In a cap-pulling mechanism this rod joins a compact air cylinder to the sliding block that it raises and lowers by 20 mm. From the end of the retracted piston rod as datum, which has an M4 thread 10 mm deep, the block's underside lies 28.9 mm above, and an M4 screw comes down through the block and 10 mm beyond that underside. The height must be adjustable by 1.5 mm either way and then locked, by hand tools from the side, although a plate with an 11 mm hole surrounds the joint up to 3.5 mm above the datum; the cylinder pushes with 110 N and pulls with 82 N, and the yearly need is 300.

The adjustment goes into the lower thread. A 12 mm long M4 stud enters the piston rod by 8 mm and leaves 4 mm outside, where a 2 mm thin nut locks it. With the piston raised, a spanner reaches the nut above the plate. A shift of 1.5 mm up leaves 6.5 mm of the stud engaged. The same shift down leaves the nut only about 1 mm of thread below the stud's relief, so the lock is weakest there.

Above the stud the body is a plain 8 mm bar, 24.9 mm long, with an M4 thread 11 mm deep in its top for the block's screw. A 2.5 mm cross hole takes a tommy bar. It sits 11 mm above the datum, so it is clear of the plate, and 3.5 mm of solid metal separates it from the upper thread's drilling.

The weakest section is the 3 mm relief at the stud's root: 110 N / 7.1 mm² = 16 MPa. Stainless 303 turns cleanly and needs no coating. The whole piece is turned, threaded and cross drilled from bar.

The model, in OpenSCAD:

```openscad
// Lower push rod. Its body stands on z = 0, which lies 4 mm above the end of the piston rod, and the stud points down; the heights named _Z and _TOP count from the bench.

$fn = 96;
eps = 0.01;

PITCH = [[3, 0.5], [4, 0.7], [5, 0.8], [6, 1], [8, 1.25], [10, 1.5]];  // ISO coarse threads

TUBE_L = 89;
CAP_L = 17;
CAP_BORE = 9;
CAP_HEAD = 3;
CAP_GROOVE = 3.5;
DISC_T = 4;
HIGH_DISC_Z = 246;
DISC_TOP = HIGH_DISC_Z + DISC_T;
TUBE_TOP = DISC_TOP + CAP_BORE;
TUBE_Z = TUBE_TOP - TUBE_L;
PLATE_Z = 92;
ROD_D = 8;
PUSH_THREAD = 11;
PUSH_STUD = 12;
PUSH_SET = 4;  // so much of the stud stays out, to set a fork's height
PUSH_RELIEF = 1.5;
TOMMY_D = 2.5;
BLOCK_H = 20;
FORK_T = 3;
DECAP_STROKE = 20;
CAP_BODY = CAP_L - CAP_HEAD - CAP_GROOVE;
FORK_PLAY = 0.1;  // a shut fork stands so far from the body of a seated cap, which it has pushed home
LOWER_FORK_TOP = TUBE_Z + CAP_BORE - CAP_BODY - FORK_PLAY - DECAP_STROKE;
CYLINDER_NOSE = 4.5;
ROD_END_Z = PLATE_Z + CYLINDER_NOSE;
LOWER_PUSH_L = LOWER_FORK_TOP - FORK_T - BLOCK_H - ROD_END_Z - PUSH_SET;

// A plain hole that runs down from the origin.
module hole(d, depth = 12) {
    translate([0, 0, -depth])
        cylinder(d = d, h = depth + eps);
}

// A blind thread, drilled three pitches deeper.
module tapped(d, depth) {
    pitch = lookup(d, PITCH);
    hole(d, depth);
    hole(d - pitch, depth + 3 * pitch);
}

// A round piece, from the (diameter, z) of its half section.
module turned(profile) {
    rotate_extrude()
        polygon([for (p = profile) [p[0] / 2, p[1]]]);
}

length = LOWER_PUSH_L;

difference() {
    turned([
        [0, -PUSH_STUD],
        [3, -PUSH_STUD],
        [4, 0.5 - PUSH_STUD],
        [4, -PUSH_RELIEF],
        [3, -PUSH_RELIEF],
        [3, 0],
        [ROD_D, 0],
        [ROD_D, length - 0.5],
        [ROD_D - 1, length],
        [0, length]
    ]);
    translate([0, 0, length])
        tapped(4, PUSH_THREAD);
    translate([ROD_D / 2, 0, 7])
        rotate([0, 90, 0])
            hole(TOMMY_D, ROD_D + eps);
}
```
